Each front corner of a spraying drone carries a satellite antenna that gives it position and heading. Design its housing.

- Antenna element: 35 mm across and 64 mm long, with a 30 mm end 2 mm high on top; 30 g. Its lower end must stand 80 mm above the frame.
- Frame: a flat plate, 4 mm thick, with two M4 threads through it, 31 mm each side of the antenna's axis.
- The lead comes up through a 38 mm opening, its centre 3 mm off that axis. The housing has to cover it.
- Nothing metallic round or above the element.
- Full sun, pesticide, hosing and the odd knock from a branch.
- 2,000 a year.

Radio has to pass, and the part stands in the sun all its life. ASA does both: it is clear to radio and keeps its strength outdoors without paint.

The opening, 19 mm in radius and 3 mm off centre, reaches 22 mm from the axis, so the foot is 23.5 mm in radius inside. The element needs only 17.5 mm. The housing therefore steps in at 102 mm and follows the element closely up to its top, 148 mm above the frame. The element is glued under the closed end, which has no joint for rain to enter.

The wall is about 2.3 mm throughout, so it fills and cools evenly. Both lengths taper by about a degree or less, enough to draw such a deep cup off its core. Two ears, 4 mm thick, take the M4 screws outside the foot, where a key reaches them from above.

The model, in build123d:

```python
"""Radome."""

import math
from collections import namedtuple
from functools import cache
from build123d import *

DRAFT = 1.5
ANTENNA_EAR = 31
ANTENNA_STEP = 102
ANTENNA_H = 148
ADD = Mode.ADD
CUT = Mode.SUBTRACT
ASIDE = Mode.PRIVATE
UP = (0, 0, 1)
SIDES = (1, -1)
Form = namedtuple("Form", "skin room")      # a moulded or cast piece: its outer body, and the hollows opened from behind


def tan(degrees):
    return math.tan(math.radians(degrees))


def spot(u, v, w, axis):
    """A point of a profile that lies across the axis at w: (x, y) across z, (x, z) across y, (y, z) across x."""
    return Vector({"z": (u, v, w), "y": (u, w, v), "x": (w, u, v)}[axis])


def rectangle(u0, u1, v0, v1, r=0):
    return [(u0, v0, r), (u1, v0, r), (u1, v1, r), (u0, v1, r)]


def legs(points):
    """Each corner of a closed profile: its place, its radius, and the directions to its neighbours."""
    flat = [Vector(p[0], p[1]) for p in points]
    return [(b, p[2] if len(p) > 2 else 0, (a - b).normalized(), (c - b).normalized()) for p, a, b, c in zip(points, flat[-1:] + flat, flat, flat[1:] + flat)]


def corner_runs(points, w, axis):
    """Each corner as one point, or as the start, middle and end of its arc."""
    runs = []
    for b, r, back, on in legs(points):
        half = math.radians(back.get_angle(on)) / 2
        arc = [b + back * (r / math.tan(half)), b + (back + on).normalized() * (r / math.sin(half) - r), b + on * (r / math.tan(half))] if r else [b]
        runs.append([spot(p.X, p.Y, w, axis) for p in arc])
    return runs


def outline(points, w=0, axis="z"):
    """The sketch of a closed profile of corners (u, v) or (u, v, radius)."""
    runs, edges = corner_runs(points, w, axis), []
    for run, following in zip(runs, runs[1:] + runs):
        edges += [Edge.make_three_point_arc(*run)] if len(run) == 3 else []
        edges += [Edge.make_line(run[-1], following[0])] if (run[-1] - following[0]).length > 1e-6 else []
    return Face(Wire(edges))


def inset(points, by):
    """The profile moved inward."""
    turn = math.copysign(1, sum(a[0] * b[1] - a[1] * b[0] for a, b in zip(points, points[1:] + points)))
    moved = []
    for b, r, back, on in legs(points):
        convex = math.copysign(1, on.cross(back).Z * turn)
        p = b + (back + on).normalized() * (convex * by / math.sin(math.radians(back.get_angle(on)) / 2))
        moved.append((p.X, p.Y, max(r - convex * by, 0.25) if r else 0))
    return moved


def tapered(points, levels, axis="z"):
    """A solid through levels (w, inset) of one profile: its sides are planes, and its rounded corners cones."""
    most = max(by for _, by in levels)
    points = [(p[0], p[1], max(p[2], most + 0.3) if len(p) > 2 and p[2] else 0) for p in points]
    rings = [corner_runs(inset(points, by), w, axis) for w, by in levels]
    faces = [outline(inset(points, by), w, axis) for w, by in (levels[0], levels[-1])]
    for near, far in zip(rings, rings[1:]):
        for a, b, c, d in zip(near, far, near[1:] + near, far[1:] + far):
            faces.append(Face(Wire.make_polygon([a[-1], c[0], d[0], b[-1]])))
            if len(a) == 3:
                centre = Edge.make_three_point_arc(*a).arc_center
                faces.append(Face.revolve(Edge.make_line(a[0], b[0]), (a[0] - centre).get_angle(a[2] - centre), Axis(centre, (a[0] - centre).cross(a[1] - centre))))
    return Solid(Shell(faces))


def placed(shape, mode):
    """Adds a finished shape to the piece that is being built, or cuts it away."""
    if mode != ASIDE:
        add(shape, mode=mode)
    return shape


def prism(points, w0, w1, axis="z", draft=0, mode=ADD):
    """Extrudes a profile from w0 to w1; with draft it narrows toward w1."""
    face, way = outline(points, w0, axis), spot(0, 0, w1 - w0, axis)
    if not draft:
        return extrude(face, way.length, dir=way, mode=mode)
    return placed(tapered(points, [(w0, 0), (w1, way.length * tan(draft))], axis), mode)


def spun(points, at=(0, 0, 0), along=UP, mode=ADD):
    """Revolves a profile (radius, height) about an axis."""
    return revolve(Plane(at, z_dir=along) * outline(points, axis="y"), Axis(at, along), mode=mode)


def rod(d, at, along, length, draft=0, mode=ADD):
    """A round boss or hole; with draft it narrows along its way."""
    return spun([(0, 0), (d / 2, 0), (d / 2 - length * tan(draft), length), (0, length)], at, along, mode)


def drill(bores):
    """Cuts drilled, tapped, reamed and countersunk holes."""
    tools = []
    for b in bores:
        r = b.d / 2
        wall = [(b.tap[0] / 2, 0), (b.tap[0] / 2, b.tap[1]), (r, b.tap[1])] if b.tap else [(b.sink / 2, 0), (r, b.sink / 2 - r)] if b.sink else [(r, 0)]
        tools.append(spun([(0, 0), *wall, (r, b.depth), (0, b.depth + r * tan(31))], b.at, b.along, ASIDE))
    add(tools, mode=CUT)


@cache
def radome_form():
    outer = [(0, 0), (25.8, 0), (24.5, ANTENNA_STEP - 3, 4), (21, ANTENNA_STEP, 2), (20.2, ANTENNA_H, 4), (0, ANTENNA_H)]
    with BuildPart() as skin:
        spun(outer)
        prism(rectangle(-ANTENNA_EAR - 6, ANTENNA_EAR + 6, -6, 6, 5), 0, 4, draft=DRAFT)
    room = spun([(0, 0), (23.5, 0), (22.2, ANTENNA_STEP - 4, 2), (18.7, ANTENNA_STEP - 1, 4), (17.9, ANTENNA_H - 2.3, 2), (0, ANTENNA_H - 2.3)], mode=ASIDE)
    return Form(skin.part, [room, *(rod(4.7, (s * ANTENNA_EAR, 0, 0), UP, 4, DRAFT, ASIDE) for s in SIDES)])


form = radome_form()
bores = ()
cuts = ()

with BuildPart() as p:
    add(form.skin)
    for hollows in filter(None, (form.room, cuts)):
        add(hollows, mode=CUT)
    if bores:
        drill(bores)

result = p.part
```
